- Job: carries a swivelling bench vise and ties it to the bench. 8,000 a year.
- Datum: swivel axis and bench top (z = 0).
- Above: the vise's flat foot, 120 mm across, rests at z = 23. Its spigot, 110.8 mm across and 3 mm deep, turns in the base.
- Inside: a clamp ring is pulled up by two screws, up to 3.7 kN each. Its cone leans 20° from the axis and is 111.4 mm across at z = 18.5, growing downward to a 117 mm flange. The ring sinks 0.75 mm when slack and must turn freely.
- Bench: the user's M10 bolts, at least 40 mm inside the edge. The edge lies 48 mm ahead of the axis.
- Overhead: the vise's shelf sweeps round beyond 64 mm radius, its underside rising from z = 27.
- Load: 300 N m lifting the front. Knocks, oil and chips.

The front of the base hangs over the bench edge, so no bolt can go there. Three lugs sit at quarter turns, one behind and one on each side, with 12 mm holes on an 80 mm radius. The side bolts are then 48 mm inside the edge. Lifted at the front, the base tips about the rear lug's end, 95 mm behind the axis: 300 N m / 95 mm is 3.2 kN, or 1.6 kN per side bolt.

The lugs are 12 mm thick, which keeps the bolt heads under the sweeping shelf. Ductile iron takes the bending beside them without the brittleness of grey iron.

It is an open ring, sand cast without a core, drafted both ways from near its rim. Turning gives the 23 mm height, the 111 mm bore with 0.2 mm of play for the spigot, and the 20° cone below it. The cone opens into a 119 mm recess, 1 mm clear of the ring's flange all round. Bore and cone are turned in one holding, so they share an axis.

The part in CadQuery (millimetres):

```python
"""Base."""

from math import hypot, radians, tan
import cadquery as cq

DRAFT = 1.5  # base on a level middle plane
STOCK = 2
FILLET, EDGE = 3, 2  # rounding of the rim and of the lugs' top edges
FOOT_R = 60
BASE_R, BASE_RIM, BASE_H = 68, 12, 23
LUG_AT, LUG_R, LUG_BLEND, LUG_HOLE = 80, 15, 7, 12  # for M10 bench bolts
BASE_FRONT = 45  # the side without a lug, which faces the bench's edge; the body stands swivelled from it
LUG_STEP, LUGS = 90, 3  # one behind and one on each side
BASE_BORE_R = 55.5
RECESS_R = 59.5
CONE_TOP, CONE_ANGLE = 19, 20  # the ring wedges into a cone under the bore, too blunt to stick
LUG_FIRST, TAPER = BASE_FRONT + LUG_STEP, tan(radians(CONE_ANGLE))
CONE_BOTTOM = CONE_TOP - (RECESS_R - BASE_BORE_R) / TAPER


def outline(*corners):
    """A flat shape through corners (u, v)."""
    return cq.Sketch().polygon([*corners, corners[0]])


def turned(section):
    """A solid of revolution about z, from its half section (r, z)."""
    return cq.Workplane("XZ").placeSketch(section).revolve(360, (0, 0, 0), (0, 1, 0))


def at_lug_root(edge):
    """Whether an edge lies where a lug meets the round body, on one of the diagonals."""
    c = edge.Center()
    return c.z > 0 and 65 < hypot(c.x, c.y) < 69 and min(abs(c.x), abs(c.y)) > 34


def base_casting():
    """The base's outside with its machining stock; it narrows both ways from its parting. The middle, cast open, is left solid here."""
    lean = (BASE_RIM + STOCK) * tan(radians(DRAFT))
    lug = (
        cq.Workplane("XY", origin=(0, 0, BASE_RIM))
        .moveTo(RECESS_R - 5, -LUG_R)
        .lineTo(LUG_AT, -LUG_R)
        .threePointArc((LUG_AT + LUG_R, 0), (LUG_AT, LUG_R))
        .lineTo(RECESS_R - 5, LUG_R)
        .close()
        .extrude(-BASE_RIM - STOCK, taper=DRAFT)
        .faces(">Z").edges("not <X").fillet(EDGE)
    )
    section = outline(
        (0, -STOCK), (BASE_R - lean, -STOCK), (BASE_R, BASE_RIM - 0.5),
        (FOOT_R - 1, BASE_H + STOCK), (0, BASE_H + STOCK),
    )
    base = turned(section.vertices(">X").fillet(FILLET).reset())
    for i in range(LUGS):
        base = base.union(lug.rotate((0, 0, 0), (0, 0, 1), LUG_FIRST + i * LUG_STEP))
    return base.edges().filter(at_lug_root).fillet(LUG_BLEND)


bore = turned(outline(
    (0, 0), (RECESS_R, 0), (RECESS_R, CONE_BOTTOM),
    (BASE_BORE_R, CONE_TOP), (BASE_BORE_R, BASE_H), (0, BASE_H),
))
holes = (
    cq.Workplane("XY")
    .polarArray(LUG_AT, LUG_FIRST, LUG_STEP, LUGS, fill=False)
    .circle(LUG_HOLE / 2)
    .extrude(BASE_H)
)

result = (
    base_casting()
    .intersect(cq.Workplane("XY").circle(2 * LUG_AT).extrude(BASE_H))
    .cut(bore)
    .cut(holes)
)
```
